- An endless belt that drives one side of a 400 g home robot over hard floor, short carpet, 15 degree ramps and 5 mm sills.
- Axles are fixed 71.5 mm apart, with no adjuster.
- Sprocket: a drum 24 across and 15 wide. Beyond each end of the drum is a ring of 12 teeth, 23.6 across, with gaps 3 wide. The rings reach at least 11 from the middle.
- Idler: a plain drum 24 across and 15 wide.
- Between the wheels, a fixed skid lies 9.3 below the axle line.
- A cover leaves a radius of 20.8 about the axle line, and 13.4 to each side of the belt's middle.
- Motor torque: 55 mN·m at most. Floor load: up to 52 N when someone leans on the robot.
- 200,000 a year.

With fixed axles the belt must supply its own tension, so it is natural rubber, which also grips. It is 24 wide and 2 thick, which puts the pitch line at radius 13. Twelve sprocket gaps then give a pitch of 6.8 mm, and 33 pitches close the loop.

I mould it 5 mm short, a stretch of about 2.2 %. At a modulus near 3.5 MPa that gives 48 mm² × 0.022 × 3.5 = 3.7 N in each run. The peak pull is 55 / 13 = 4.2 N, shared by both runs, so the slack one stays taut.

Two rows of lugs start 7.8 from the middle, 0.3 outside the drums, and so guide the belt as well as drive it. They are 2.2 high and taper from 3 to 0.8, to roll into the gaps, and clear the skid by 0.5.

Outside are 33 cleats, 1.5 high. The belt is pressed in a mould parted at mid-width, and the lugs strip off.

The model, in FreeCAD:

```python
"""Track. Rubber belt at its free length: cleats outside, and a row of lugs inside near each edge. The wheels stretch it."""

import math
import FreeCAD as App
import Part
from FreeCAD import Vector

TEETH, CLEATS = 12, 33
WHEEL_R, BELT_T, BELT_W, CLEAT_H = 12, 2, 24, 1.5
CLEAT_FOOT, CLEAT_SHOULDER, CLEAT_TIP = (21, 4.4), (20.6, 3.9), (12, 3)
LUG_W = 3.2
LUG_H = 2.2
LUG_ROOT = 3.2
LUG_TIP = 0.8
LUG_END = 11
PITCH_R = WHEEL_R + BELT_T / 2
PITCH = 2 * math.pi * PITCH_R / TEETH
AXLE_Y = (CLEATS - TEETH) * PITCH / 4
STRETCH = 2.5
BELT_Y = AXLE_Y - STRETCH / 2


def along_belt(share):
    """The place on the belt's pitch line, that share of a lap from the top of the sprocket, with z pointing outward."""
    half = math.pi * PITCH_R + 2 * BELT_Y
    laps, run = divmod(2 * half * share, half)
    bend = min(run, math.pi * PITCH_R)
    turn = App.Placement(Vector(0, 0, 0), App.Rotation(Vector(1, 0, 0), 180 * laps))
    axle = App.Placement(Vector(0, run - bend - BELT_Y, 0), App.Rotation(Vector(1, 0, 0), math.degrees(bend / PITCH_R)))
    return turn * axle * App.Placement(Vector(0, 0, PITCH_R), App.Rotation())


def rectangle(wide, long, z):
    """A rectangular wire centred on the z axis."""
    x, y = wide / 2, long / 2
    return Part.makePolygon([Vector(-x, -y, z), Vector(x, -y, z), Vector(x, y, z), Vector(-x, y, z), Vector(-x, -y, z)])


def slot(r, half_width):
    """A solid with round ends about both axles, reaching half_width to each side."""
    x = -half_width
    a, b = Vector(x, -BELT_Y, -r), Vector(x, BELT_Y, -r)
    c, d = Vector(x, BELT_Y, r), Vector(x, -BELT_Y, r)
    wire = Part.Wire([
        Part.LineSegment(a, b).toShape(),
        Part.Arc(b, Vector(x, BELT_Y + r, 0), c).toShape(),
        Part.LineSegment(c, d).toShape(),
        Part.Arc(d, Vector(x, -BELT_Y - r, 0), a).toShape(),
    ])
    return Part.Face(wire).extrude(Vector(2 * half_width, 0, 0))


sections = []
for (wide, long), high in ((CLEAT_FOOT, BELT_T / 2 - 0.4), (CLEAT_SHOULDER, BELT_T / 2 + 0.5), (CLEAT_TIP, BELT_T / 2 + CLEAT_H)):
    sections.append(rectangle(wide, long, high))
cleat = [Part.makeLoft(sections, True, True)]
root, tip = -BELT_T / 2 + 0.2, -BELT_T / 2 - LUG_H
for x in (-LUG_END, LUG_END - LUG_W):
    profile = Part.makePolygon([
        Vector(x, -LUG_TIP / 2, tip),
        Vector(x, LUG_TIP / 2, tip),
        Vector(x, LUG_ROOT / 2, root),
        Vector(x, -LUG_ROOT / 2, root),
        Vector(x, -LUG_TIP / 2, tip),
    ])
    cleat.append(Part.Face(profile).extrude(Vector(LUG_W, 0, 0)))

part = slot(WHEEL_R + BELT_T, BELT_W / 2)
part = part.makeChamfer(0.9, [e for e in part.Edges if abs(e.CenterOfMass.x) > BELT_W / 2 - 0.01])
part = part.cut(slot(WHEEL_R, BELT_W))
places = [along_belt(k / CLEATS).toMatrix() for k in range(CLEATS)]
part = part.multiFuse([piece.transformed(place) for place in places for piece in cleat])

result = part
Part.show(result)
```
